We need one wheel for both ends of a small robot's rubber track, driven at one end and free-running at the other.

The track's links are 25 mm from pin to pin, and each must span exactly ten teeth. Seven ribs inside each link mesh with the wheel. They are 2.2 mm apart, up to 1.2 mm high and 8 mm wide, tapering from 1.35 to 0.6 mm, and stand on a bed that curves 28.9 mm from the axle. Guide lugs on either side of the wheel leave 8.8 mm between them.

Driven, the wheel sits on a hub with a pilot 7.97 mm across and 3 mm long, and a flange 22.5 mm across with two M4 threads opposite each other on a 16 mm circle. Free-running, it takes two pressed bushes, 8.03 mm across and 3.5 mm long, one from each face.

The motor stalls at 0.45 N m. Keep it light. Yearly need: 4,000.

Ten teeth to a link and a bed at 28.9 mm settle the rim: 82 teeth of module 0.7, which a stock hob cuts. A profile shift of -0.8 brings the tips to 57.7 mm across, just inside the bed. The gaps are 1.6 mm deep, so the 1.2 mm ribs don't touch bottom.

The wheel is 8 mm wide and runs 0.4 mm clear of the lugs on each side. An 8 H7 bore centres it on the hub's pilot and holds the bushes by a press fit, so one part does both jobs. Four 4.2 mm holes lie on the 16 mm circle. Two of them take the hub screws, which carry 0.45 / 0.016 = 28 N each at stall.

The blank is turned from 6061-T6 bar. Six milled windows save weight and leave 3.2 mm spokes and a 2 mm rim under the teeth. Their inner edge, at 12 mm radius, clears the hub's flange. Hobbing and anodising follow.

The model, in CadQuery:

```python
"""Wheel."""

import math
import cadquery as cq

HOLE = 4.2  # clearance for M4
TEETH, MODULE, TOOTH_SHIFT, PRESSURE_ANGLE = 82, 0.7, -0.8, 20  # for a stock hob
WHEEL_D, WHEEL_W = MODULE * (TEETH + 2 + 2 * TOOTH_SHIFT), 8
RIM_R, NAVE_R, SPOKES, SPOKE_W, WINDOW_R = 25.3, 12, 6, 3.2, 2.7
WHEEL_BORE, BOLT_R, EDGE_BREAK = 8, 8, 0.3  # bore H7


def polar(radius, degrees):
    return radius * math.cos(math.radians(degrees)), radius * math.sin(math.radians(degrees))


ROOT_R = MODULE * (TEETH / 2 - 1.25 + TOOTH_SHIFT)
WHEEL_HOLES = [polar(BOLT_R, angle) for angle in (0, 90, 180, 270)]


def gap_width(radius):
    """Width of an involute tooth gap at that radius."""
    pitch_r, pressure = MODULE * TEETH / 2, math.radians(PRESSURE_ANGLE)
    here = math.acos(pitch_r * math.cos(pressure) / radius)
    at_pitch = MODULE * (math.pi / 2 - 2 * TOOTH_SHIFT * math.tan(pressure))
    return radius * (at_pitch / pitch_r + 2 * (math.tan(here) - here - math.tan(pressure) + pressure))


def wheel_window():
    """The opening between two spokes, about +y."""
    apex = SPOKE_W / 2 / math.sin(math.pi / SPOKES)
    reach = WHEEL_D * math.tan(math.pi / SPOKES)
    wedge = (
        cq.Workplane("XY")
        .polyline([(0, apex), (reach, apex + WHEEL_D), (-reach, apex + WHEEL_D)])
        .close()
        .extrude(WHEEL_W)
    )
    return (
        cq.Workplane("XY")
        .circle(RIM_R)
        .circle(NAVE_R)
        .extrude(WHEEL_W)
        .intersect(wedge)
        .edges("|Z")
        .fillet(WINDOW_R)
    )


window, over = wheel_window().val(), WHEEL_D / 2 + 0.2
gap = (
    cq.Workplane("XY")
    .polyline([
        (ROOT_R, -gap_width(ROOT_R) / 2),
        (over, -gap_width(over) / 2),
        (over, gap_width(over) / 2),
        (ROOT_R, gap_width(ROOT_R) / 2),
    ])
    .close()
    .extrude(WHEEL_W)
    .val()
)
gaps = cq.Workplane("XY").polarArray(0, 0, 360, TEETH).eachpoint(lambda loc: gap.moved(loc))
windows = cq.Workplane("XY").polarArray(0, 0, 360, SPOKES).eachpoint(lambda loc: window.moved(loc))

wheel = (
    cq.Workplane("XY")
    .circle(WHEEL_D / 2)
    .circle(WHEEL_BORE / 2)
    .extrude(WHEEL_W)
    .edges("%CIRCLE")
    .edges(cq.selectors.RadiusNthSelector(0))
    .chamfer(EDGE_BREAK)
    .faces(">Z")
    .workplane(origin=(0, 0, 0))
    .pushPoints(WHEEL_HOLES)
    .hole(HOLE)
    .cut(gaps)
    .cut(windows)
)

result = wheel
```
